A parcel drone of 28.5 kg loaded stands on two level skids, and 60 are needed each year. Measured from the skid's middle, two legs meet it at 100 mm fore and aft, leaning 21° inward, each through a plastic tee with a 20.3 mm bore and an M3 cross bolt square to the leg. At 132 mm fore and aft, similar tees carry the crossbars under the parcel, and each may be fixed only from above, with a 2.9 mm tapping screw. Foam cushions 85 mm long, with a 20 mm bore, go on both ends, centred about 245 mm from the middle. In a hard landing each cushion pushes up with 210 N. The ends must be closed against dirt.

The tees and cushions call for a round 20 mm member, so what remains is the wall. A cushion's 210 N acts 145 mm outside the leg and bends the skid with 30 N m. A 20 x 1.5 mm tube has a section modulus of 375 mm³, which gives 81 MPa. 6061-T6 yields near 276 MPa, so there is room for the notches at the holes.

I saw the tube to 574 mm, so that each cushion ends flush with it, and leave the ends open for bought plugs.

The holes at the legs are 3.4 mm, right through, and tilted 21° so that the bolt stands square to the leaning leg. They leave the tube near mid-height, where bending stress is low. At the crossbars a 2.3 mm pilot goes through the top wall only, so nothing stands out underneath. One jig sets all the holes and with them the legs' splay.

CAD program (OpenSCAD, mm):

```openscad
// Skid.

$fn = 96;

CLEAR_3 = 3.4;  // clearance hole
PILOT = 2.3;  // hole for a 2.9 tapping screw
GEAR_D = 20;
GEAR_WALL = 1.5;
SKID_LENGTH = 574;
LEG_Y = 100;
LEG_SPLAY = 21;
TEE_RUN = 32;
CROSSBAR_Y = LEG_Y + TEE_RUN;

module gear_section() {
    difference() {
        circle(d = GEAR_D);
        circle(d = GEAR_D - 2 * GEAR_WALL);
    }
}

module skid() {
    difference() {
        rotate([90, 0, 0])
            linear_extrude(SKID_LENGTH, center = true)
                gear_section();

        for (y = [-LEG_Y, LEG_Y])
            translate([0, y, 0])
                rotate([0, 90 - LEG_SPLAY, 0])
                    cylinder(d = CLEAR_3, h = 2 * GEAR_D, center = true);

        for (y = [-CROSSBAR_Y, CROSSBAR_Y])
            translate([0, y, 0])
                cylinder(d = PILOT, h = GEAR_D);
    }
}

skid();
```
